A rope up to 16 mm thick is tied to this eye, which turns on the shank of a snap hook and passes on a pull of 355 N.

Take the middle of its bearing on the shank as datum, with the axis pointing toward the rope. The shank there is a 5.3 mm journal, 2.78 mm long. Below it is a shoulder of 6.35 mm diameter; above it is a washer, 10.6 mm across, that takes the pull. A riveted head on the washer reaches 4.3 mm from the datum, and the rope must pass beyond it. The eye should turn freely with about 0.5 mm of end play, outdoors. The yearly need is 300,000, at a few cents each.

One closed stamping in 2.28 mm S355 strip avoids the weld that a bent ring would need. The strip's thickness leaves 0.5 mm of the journal as end play.

The ring has a 21.4 mm bore. Its far side lies 23.3 mm from the datum, so 19 mm remain beyond the riveted head for the 16 mm rope. The ring is 4.6 mm wide; taken as a plain ring, its crown sees 0.318 x 355 x 13 / 8.0 = 183 MPa. The seat, weakened by its hole, sees about 220, against a yield of 355.

The seat must lie square to the shank while the ring lies along it, so two necks make a quarter turn between them.  The seat is 11 mm across, a little more than the washer. Its 5.8 mm hole leaves 0.5 mm of play for zinc plating and for swelling of the journal in riveting. The ring's edges are rounded by 0.5 mm, which spares the rope.

The part in FreeCAD (millimetres):

```python
"""Eye."""

import FreeCAD as App
import Part
from FreeCAD import Vector
from math import asin, cos, pi, radians, sin

EYE_T, EYE_EDGE = 2.28, 0.5
RING_R, RING_W, RING_AT = 13, 4.6, 12.6
SEAT_D, NECK_W, NECK_R = 11, 5.2, 1.5
TWIST_FROM, TWIST_TO = 5.7, 50  # distance from the shank; angle round the ring
SEAT_HOLE = 5.8  # runs free on the journal as riveted and plated


def strip(plane, width, twist=0):
    """Rounded cross-section of the eye's strip."""
    x, y = width / 2 - EYE_EDGE, EYE_T / 2 - EYE_EDGE
    corners = [
        Part.makeCircle(EYE_EDGE, Vector(cx, cy, 0), Vector(0, 0, 1), a, a + 90)
        for cx, cy, a in ((x, y, 0), (-x, y, 90), (-x, -y, 180), (x, -y, 270))
    ]
    edges = []
    for corner, following in zip(corners, corners[1:] + corners[:1]):
        side = Part.makeLine(corner.Vertexes[-1].Point, following.Vertexes[0].Point)
        edges += [corner, side]
    wire = Part.Wire(edges)
    wire.Placement = plane * App.Placement(Vector(), Vector(0, 0, 1), -twist)
    return wire


def neck_sections(steps=8):
    """Plane, width and twist of the eye's strip, step by step from the seat to the ring."""
    turn = radians(TWIST_TO)
    start = Vector(0, TWIST_FROM, 0)
    end = Vector(RING_AT - RING_R * cos(turn), RING_R * sin(turn), 0)
    middle = Part.BezierCurve()
    middle.setPoles(
        [
            start,
            start + Vector(0, EYE_T / 2, 0),
            end - Vector(sin(turn), cos(turn), 0) * EYE_T,
            end,
        ]
    )
    for k, origin in enumerate(middle.toShape().discretize(steps + 1)):
        phase = pi / 2 * k / steps
        plane = App.Placement(origin, App.Rotation(-TWIST_TO * sin(phase), 0, 90))
        yield plane, RING_W + (NECK_W - RING_W) * cos(phase) ** 4, 90 * cos(phase) ** 2


# Seat, square to the shank
seat_r = SEAT_D / 2
z = NECK_W / 2 + NECK_R
angle = asin(z / (seat_r + NECK_R))  # where the neck's fillets meet the round
y = (seat_r + NECK_R) * cos(angle)
middle = 5 * pi / 4 + angle / 2
right = [
    Vector(0, TWIST_FROM, NECK_W / 2),
    Vector(0, y, NECK_W / 2),
    Vector(0, y + NECK_R * cos(middle), z + NECK_R * sin(middle)),
    Vector(0, seat_r * cos(angle), seat_r * sin(angle)),
]
left = [Vector(0, -p.y, p.z) for p in right]
half = [
    Part.makeLine(Vector(0, TWIST_FROM, -NECK_W / 2), right[0]),
    Part.makeLine(right[0], right[1]),
    Part.Arc(right[1], right[2], right[3]).toShape(),
    Part.Arc(right[3], Vector(0, 0, seat_r), left[3]).toShape(),
    Part.Arc(left[3], left[2], left[1]).toShape(),
    Part.makeLine(left[1], left[0]),
]
outline = Part.Wire(half + [e.rotated(Vector(), Vector(1, 0, 0), 180) for e in half])
seat = Part.Face(outline).translated(Vector(-EYE_T / 2, 0, 0)).extrude(Vector(EYE_T, 0, 0))
rims = [e for e in seat.Edges if e.BoundBox.XLength < 1e-3 < e.BoundBox.YLength]
seat = seat.makeFillet(EYE_EDGE, rims)
seat = seat.cut(
    Part.makeCylinder(SEAT_HOLE / 2, EYE_T, Vector(-EYE_T / 2, 0, 0), Vector(1, 0, 0))
)

# Necks: a quarter turn from the seat into the ring's plane
sections = list(neck_sections())
neck = Part.makeLoft(
    [strip(plane, width, twist) for plane, width, twist in sections], True, False, False, 8
)

# Ring
ring = Part.Face(strip(sections[-1][0], RING_W)).revolve(
    Vector(RING_AT, 0, 0), Vector(0, 0, -1), 360 - 2 * TWIST_TO
)

result = seat.fuse(neck).fuse(neck.mirror(Vector(), Vector(0, 1, 0))).fuse(ring).removeSplitter()
Part.show(result)
```
